A child turns the robot on with a fingertip, through the back of the head. Design the piece between finger and switch.

Distances run outward from the face of the slide switch. Its lever is 2.4 mm square, stands 4.0 mm out and moves 4 mm sideways, 2 mm either way from the middle, with about 2 N. The head's wall there lies between 1.6 and 3.2 mm. It has a slot 11.8 mm long and 5.8 mm high, centred on the lever's travel, at the bottom of a recess 22 × 11 mm. The head's skin is about 8.3 mm out at the slot's middle and 6.3 mm at its lower edge, and nothing should stand beyond it, or the switch could be knocked.

One must not be able to see or poke into the head through the slot at either end of travel. The switch is already on its circuit board, which is put in after this piece. 100,000 a year.

The slot has to stay covered over the whole 4 mm, so the slider is a knob on a wide plate that runs inside the wall. The plate is 17 × 8 mm. Moved 2 mm to one side, it still overlaps the slot's far end by 0.6 mm, and by 1.1 mm above and below. It is 1.2 mm thick and has 0.2 mm of room toward both the switch and the wall, which trap it with no fastener.

The knob is 7 × 5.4 mm. It stops 0.4 mm short of the slot's ends, so the switch's own stops end the travel. Three ridges, 0.4 mm high, give the finger grip, and their tops stay at least 1 mm below the skin.

From behind, a tapered square pocket, 2.6 mm at its mouth, takes the lever with little lost motion. The part is moulded in ABS and parts at the back of the plate, with no side action.

The model, in CadQuery:

```python
"""Switch slider. Its plate hides the slot from inside, and its knob takes the switch's lever.
y points outward, and the switch's face lies at y = 16.8; x and z start from the middle of the lever's travel."""

import cadquery as cq

BOSS_DRAFT = 0.6
BOARD_Y = 10.2
SWITCH_SIZE = (13, 6.6, 6.6)
SWITCH_TRAVEL = 4
LEVER_W = 2.4
SWITCH_FLOOR_Y = 20
KNOB = (7, 5.4)
SLIDER_Y = (BOARD_Y + SWITCH_SIZE[2] + 0.2, SWITCH_FLOOR_Y - 1.8)


def across_y(at):
    """The workplane square to y, facing outward; on it x and y run along the part's z and x."""
    return cq.Workplane("ZX", origin=(0, at, 0))


top = SWITCH_FLOOR_Y + 2.3

plate = (
    across_y(SLIDER_Y[0])
    .rect(KNOB[1] + 2.6, KNOB[0] + 2 * SWITCH_TRAVEL + 2)
    .extrude(SLIDER_Y[1] - SLIDER_Y[0])
    .edges("|Y")
    .fillet(1)
)
knob = (
    across_y(SLIDER_Y[1])
    .placeSketch(cq.Sketch().rect(KNOB[1], KNOB[0]).vertices().fillet(0.6))
    .extrude(top - SLIDER_Y[1], taper=BOSS_DRAFT)
)
ribs = across_y(top).rarray(1, 2.1, 1, 3).rect(KNOB[1] - 1.4, 1).extrude(0.4)
lever = (
    across_y(SLIDER_Y[0])
    .rect(LEVER_W + 0.2, LEVER_W + 0.2)
    .extrude(top - 1.1 - SLIDER_Y[0], taper=BOSS_DRAFT)
)

result = plate.union(knob).union(ribs).cut(lever)
```
